- Closes one end of a welded settling box for waterjet sludge. The same piece must suit both ends.
- Datum: the box's front face and the shop floor.
- Box section: the front wall falls from 420 to 180 mm, slopes in to 130 mm from the front at 30 mm height, then runs flat to the back wall at 295 mm.
- Two skids, 30 mm square, run under the box on the shop floor. One lies 0 to 30 mm from the front, the other 265 to 295 mm. Both must help carry about 75 kg of water.
- One end also holds a bracket 50 mm wide, between 320 and 420 mm height, with 8 kg of filters hung 85 mm out.
- Wet inside, splashed outside.
- 80 a year.

The obvious outline follows the sloping box, but then nothing would stand over the front skid: the box's floor only begins 130 mm from the front. So the end is a full rectangle, 295 mm wide, from 30 to 420 mm height. Its front lower corner comes down onto that skid and carries the box there.

A rectangle is also the same from either side, so one part closes both ends. It is 3 mm mild steel, which welds easily to a thin box.

The filters pull with 80 N x 85 mm = 6.8 N m. Over the 100 mm height of the bracket's weld that is a pair of forces of about 70 N, little for this sheet. The corners are rounded 6 mm and the cut edges broken 0.3 mm, because people handle the box there. It is painted after welding.

CAD program (CadQuery, mm):

```python
"""Settling end, drawn lying flat: x from the box's front face, y up from the shop floor, z through the sheet."""

import cadquery as cq

EDGE_BREAK = 0.3  # on the cut edges of sheet that a hand meets
BOX_W = 295
BOX_H = 420
BOX_T = 3
SKID_W = 30

end = (
    cq.Workplane("XY", origin=(0, SKID_W, 0))
    .box(BOX_W, BOX_H - SKID_W, BOX_T, centered=False)
    .edges("|Z")
    .fillet(2 * BOX_T)
    .faces("<Z or >Z")
    .edges()
    .chamfer(EDGE_BREAK)
)

result = end
```
